Each wheel of a 1 kg balancing robot is driven by a gearmotor that hangs under an acrylic floor plate. This part joins motor and plate. Datum: the shaft's axis at the motor's mounting face; x fore and aft, y up, z outward to the wheel.

- Gearbox: 36.8 mm across, centred at y = −7. Six M3 holes, 3 mm deep, lie on a 31 mm circle round that centre, one of them straight fore. The shaft's boss is 12 mm across.
- Plate underside: y = 16.5. Two M3 studs come through at x = ±19.5, z = −15, and two M3 screws at x = ±17.5, z = −24. All are tightened from above, with nothing held below.
- Room: z = −30.5 to 5, x = ±27, and down to y = −30.
- Loads: 50 N upward on the wheel at z = 22.5, and 0.6 N m about the shaft.
- Indoors; 20 a year.

One bend makes this bracket: an upright against the motor's face and a flange under the plate. It is laser cut from mild steel S235 and painted against rust.

The flange is loaded most where the studs enter. There the wheel gives 50 × 37.5 = 1,875 N mm, and 2 mm steel, 50 mm wide less two holes, sees 64 MPa. At 1 mm it would be 256 MPa, above yield. Two millimetres also hold four turns of M3 thread, so the flange is tapped and needs no nuts.

The inside bend radius is 2 mm. The bend starts 12.5 mm above the shaft, just over the gearbox's top at 11.4 mm.

A 12.4 mm hole centres on the boss, and the six screw holes are 3.4 mm. Below, the upright follows the gearbox with a 20 mm radius, so it ends 27 mm under the shaft. The flange reaches 29 mm inward, past both pairs of threads.

The model, in CadQuery:

```python
"""Motor bracket."""

import math

import cadquery as cq

TYRE_D = 85
AXLE_Z = TYRE_D / 2
SHAFT_OFFSET = 7
BUSH_D = 12
FACE_PCD = 31
MOTOR_Y = 90  # mounting face from the robot's middle, close to the wheel to spare the gearbox's bush
DECK_W = 50
DECK_CORNER = 2
POST_Y = 75
LOWER_POST_X = 19.5
BOTTOM_Z = 59  # underside of the floor plate, from the ground
BRACKET_T, BRACKET_BEND, BRACKET_REACH, BRACKET_CHEEK, BRACKET_R = 2, 2, 29, 8, 20
BRACKET_TOP = BOTTOM_Z - AXLE_Z
BOLT_X, BOLT_Y = 17.5, 66
M3 = 3
M3_CLEAR = 3.4
SIDES = (-1, 1)
LOWER_POSTS = [(a * LOWER_POST_X, b * POST_Y) for b in SIDES for a in SIDES]
BRACKET_BOLTS = [(a * BOLT_X, b * BOLT_Y) for b in SIDES for a in SIDES]
BRACKET_TAPS = [(x, y - MOTOR_Y) for x, y in LOWER_POSTS + BRACKET_BOLTS if y > 0]
FACE_HOLES = [
    (FACE_PCD / 2 * math.cos(math.radians(a)), FACE_PCD / 2 * math.sin(math.radians(a)) - SHAFT_OFFSET)
    for a in range(0, 360, 60)
]


def bracket_face():
    """The bracket's upright, up to where the bend begins; the origin is on the motor's shaft."""
    top = BRACKET_TOP - BRACKET_T - BRACKET_BEND
    foot_x = BRACKET_R * math.cos(math.radians(-15))
    foot_y = BRACKET_R * math.sin(math.radians(-15)) - SHAFT_OFFSET
    return (
        cq.Workplane("XY")
        .moveTo(-DECK_W / 2, top)
        .lineTo(DECK_W / 2, top)
        .lineTo(DECK_W / 2, top - BRACKET_CHEEK)
        .lineTo(foot_x, foot_y)
        .threePointArc((0, -SHAFT_OFFSET - BRACKET_R), (-foot_x, foot_y))
        .lineTo(-DECK_W / 2, top - BRACKET_CHEEK)
        .close()
        .pushPoints([(0, 0)])
        .circle(BUSH_D / 2 + 0.2)
        .pushPoints(FACE_HOLES)
        .circle(M3_CLEAR / 2)
        .extrude(BRACKET_T)
    )


def bracket_flange():
    """The part under the deck, from where the bend ends; it runs inward from the motor's face."""
    return (
        cq.Workplane("XY", origin=(0, BRACKET_TOP - BRACKET_T, -BRACKET_REACH))
        .box(DECK_W, BRACKET_T, BRACKET_REACH - BRACKET_BEND, centered=(True, False, False))
        .edges("|Y and <Z")
        .fillet(DECK_CORNER)
    )


under = BRACKET_TOP - BRACKET_T
bend = (
    cq.Workplane("XZ", origin=(0, under - BRACKET_BEND, 0))
    .center(0, -BRACKET_BEND)
    .moveTo(0, BRACKET_BEND + BRACKET_T / 2)
    .rect(DECK_W, BRACKET_T)
    .revolve(90, (0, 0, 0), (-1, 0, 0))
)
taps = (
    cq.Workplane("XZ", origin=(0, BRACKET_TOP, 0))
    .pushPoints(BRACKET_TAPS)
    .circle(M3 / 2)
    .extrude(BRACKET_T)
)

result = bracket_face().union(bend).union(bracket_flange()).cut(taps)
```
